A servo crank tips a fruit tray on a picking robot. We need the rod between them.

Take the crank's pin as datum. The tray's pin is parallel to it and 91.8 mm away. Both pins are 4 mm steel shoulders, 4 mm long between the face behind and a 7 mm head. The crank swings 105° and back each time the tray empties.

Lifting a loaded tray pushes the rod with about 10 N. If the tray jams near the end of its swing, the servo's rated torque makes that 80 N, and its stall torque 240 N. It works in humid air among fruit, where nobody will oil it. Sixty a year.

Without oil, I want a rod that is its own bearing. Acetal runs dry on steel and doesn't swell much in damp air. It is laser-cut from 3 mm sheet, which leaves 1 mm of side play on the 4 mm shoulders.

The shape is a straight strip, 14 mm wide with round ends, and a 4.25 mm hole at each end, 91.8 mm apart. Each hole has almost 5 mm of material round it.

Because the load pushes, bowing sideways is the limit. With 14 x 3³ / 12 = 31.5 mm⁴ and a modulus of 2,800 MPa, the strip bows at about 103 N if its ends turn freely. That covers the 10 N of normal work and the 80 N of a jam at rated torque. It does not cover a stall at 240 N, so the servo's torque must be limited in its settings.

CAD program (build123d, mm):

```python
"""Tray link."""

import math
from collections import defaultdict
from build123d import *

Z = Vector(0, 0, 1)
K_FACTOR = 0.38
PLATE = 3  # thickness of the rod's sheet
COLUMN = 60
COLUMN_X = -8  # from here to CRANK_ANGLE: sizes and places on the robot, which give the distance between the pins
LIFT_X = COLUMN_X - COLUMN / 2
CHANNEL_X = LIFT_X - 13
BLOCK_H = 24
CARRIAGE_T = 10
CARRIAGE_BACK = CHANNEL_X - BLOCK_H
CARRIAGE_X = CARRIAGE_BACK - CARRIAGE_T / 2
TRAY_PIVOT = (CARRIAGE_X, 738)
TRAY_SLOPE = 9
TRAY_LUG = (-90, -24)
CRANK_AT = (-143, 630)
CRANK = 28
CRANK_ANGLE = 230


def frame(point, axis=Z, along=None):
    """A place whose z runs along axis and whose x runs along along."""
    return Location(Plane(origin=point, z_dir=axis, x_dir=along))


def polar(radius, angle):
    return radius * math.cos(math.radians(angle)), radius * math.sin(math.radians(angle))


def holes(d, places):
    """Round holes in the open sketch."""
    with Locations(*places):
        Circle(d / 2, mode=Mode.SUBTRACT)


def drill(drillings):
    """Cuts drilled holes, with the drill's point and the thread at its major diameter."""
    tools = []
    for at, along, d, depth, thread in drillings:
        mouth = [(thread[0] / 2, 0), (thread[0] / 2, thread[1]), (d / 2, thread[1])] if thread else [(d / 2, 0)]
        corners = [(0, 0), *mouth, (d / 2, depth), (0, depth + 0.3 * d)]
        tools.append(frame(at, along) * Solid.revolve(Face(Wire.make_polygon([(r, 0, z) for r, z in corners])), 360, Axis.Z))
    add(tools, mode=Mode.SUBTRACT)


def allowance(t, angle=90):
    """The flat length of a bend whose inside radius is the thickness."""
    return math.radians(abs(angle)) * (1 + K_FACTOR) * t


def fold(flat, t, bends=()):
    """Thickens a flat pattern and folds it; each bend starts on the base or on an earlier flange."""
    zones = []
    for start, end, angle in bends:
        start, end = Vector(start), Vector(end)
        across = (end - start).normalized().cross(Z) * allowance(t, angle)
        zones.append((start - across / 2, end - across / 2, across))
    strips = [Face(Wire.make_polygon([a, b, b + across, a + across])) for a, b, across in zones]
    panels = (flat - strips if strips else flat).faces()
    places, solids = defaultdict(Location), []
    for (a, b, across), bend in zip(zones, bends):
        root, flange = (min(range(len(panels)), key=lambda k: panels[k].distance_to((a + b) / 2 + across * f)) for f in (-0.1, 1.1))
        hinge = Axis(a + Z * (2 * t if bend.angle > 0 else -t), (a - b) * math.copysign(1, bend.angle))
        solids.append(places[root] * Solid.revolve(Face(Wire.make_polygon([a, b, b + Z * t, a + Z * t])), abs(bend.angle), hinge))
        places[flange] = places[root] * Pos(hinge.position) * Location((0, 0, 0), hinge.direction, abs(bend.angle)) * Pos(-hinge.position - across)
    add(solids + [places[k] * Solid.extrude(panel, Z * t) for k, panel in enumerate(panels)])


def lever_flat(length, ends):
    with BuildSketch() as flat:
        for x, d in zip((0, length), ends):
            with Locations((x, 0)):
                Circle(d / 2)
        lean = math.degrees(math.acos((ends[0] - ends[1]) / 2 / length))
        (ax, ay), (bx, by) = polar(ends[0] / 2, lean), polar(ends[1] / 2, lean)
        Polygon((ax, -ay), (length + bx, -by), (length + bx, by), (ax, ay), align=None)
    return flat.sketch


TRAY_FRAME = Pos(TRAY_PIVOT[0], 0, TRAY_PIVOT[1]) * Rot(0, -TRAY_SLOPE, 0)
LUG_AT = (TRAY_FRAME * Pos(TRAY_LUG[0], 0, TRAY_LUG[1])).position
CRANK_PIN = Vector(CRANK_AT[0] + polar(CRANK, CRANK_ANGLE)[0], 0, CRANK_AT[1] + polar(CRANK, CRANK_ANGLE)[1])
TRAY_LINK = (LUG_AT - CRANK_PIN).length


def tray_link_flat():
    with BuildSketch() as flat:
        add(lever_flat(TRAY_LINK, (14, 14)))
        holes(4.25, [(0, 0), (TRAY_LINK, 0)])
    return flat.sketch


flat = tray_link_flat()
t = PLATE
drillings = ()
bends = ()

with BuildPart() as sheet:
    fold(flat, t, bends)
    if drillings:
        drill(drillings)

result = sheet.part
```
